The cover of a washed-down control box carries a foam gasket. The box's walls are too thin to press on it, so their front edge needs a sealing face.

- Walls: 1.5 mm stainless sheet, 250 wide and 254 high outside, with 9 mm corner radii. Their front edge is cut in a plane that leans back 17.5° from upright.
- The part joins that edge all round, without a leak, and lies in its plane.
- The gasket presses on a band from 8.5 to 18.5 mm inside the walls' outer faces. It is 10 mm thick and is squeezed by 3 mm.
- Boards and supply go in through the middle; keep at least 190 x 200 mm open.
- The cover's four pillars, 10 mm thick, pass through the opening too, 96 mm left and right of the middle and 68 mm above and below it.
- The cover's skirt slides over the walls and the part, with 0.75 mm of play to the walls' outer faces.
- With the box open, the cover's two arms rest on the lower side, 85 mm left and right of the middle.
- IP66. 60 a year.

A foam gasket needs a flat, unbroken band, so the frame is one ring cut by laser, with no joints at its corners. It is 3 mm 304, twice the wall, to stay flat through welding and to bear the open cover's arms.

The slanted cut stretches the height by 1/cos 17.5°, so the ring is 248.5 wide but 264.8 high. Its outer edge lies over the middle of the wall, which leaves half the wall's thickness as a ledge for the weld. The weld is ground flush with the walls, so that the cover's skirt slides over it.

The inner edge is 20 mm in from the walls' outside. That carries the whole gasket band with 1.5 mm to spare and leaves an opening of 210 x 224 mm for the boards. The cover's pillars reach 96 + 5 = 101 mm from the middle, so they pass the sides with 4 mm to spare.

The part in CadQuery (millimetres):

```python
"""Box frame, drawn flat about its middle: y runs up the slope, and z = 0 is the side that lies on the walls' edge."""

import math
import cadquery as cq

BOX_W = 250
BOX_H = 254
BOX_R = 9
BOX_T = 1.5
BOX_SLOPE = 17.5
BOX_FRAME_W = 20
BOX_FRAME_T = 3
SLOPE_COS = math.cos(math.radians(BOX_SLOPE))
outer = BOX_T / 2
inner = BOX_FRAME_W
thickness = BOX_FRAME_T


def rounded_plate(inset):
    return (
        cq.Workplane("XY")
        .rect(BOX_W - 2 * inset, (BOX_H - 2 * inset) / SLOPE_COS)
        .extrude(thickness)
        .edges("|Z")
        .fillet(max(BOX_R - inset, 3))
    )


result = rounded_plate(outer).cut(rounded_plate(inner))
```
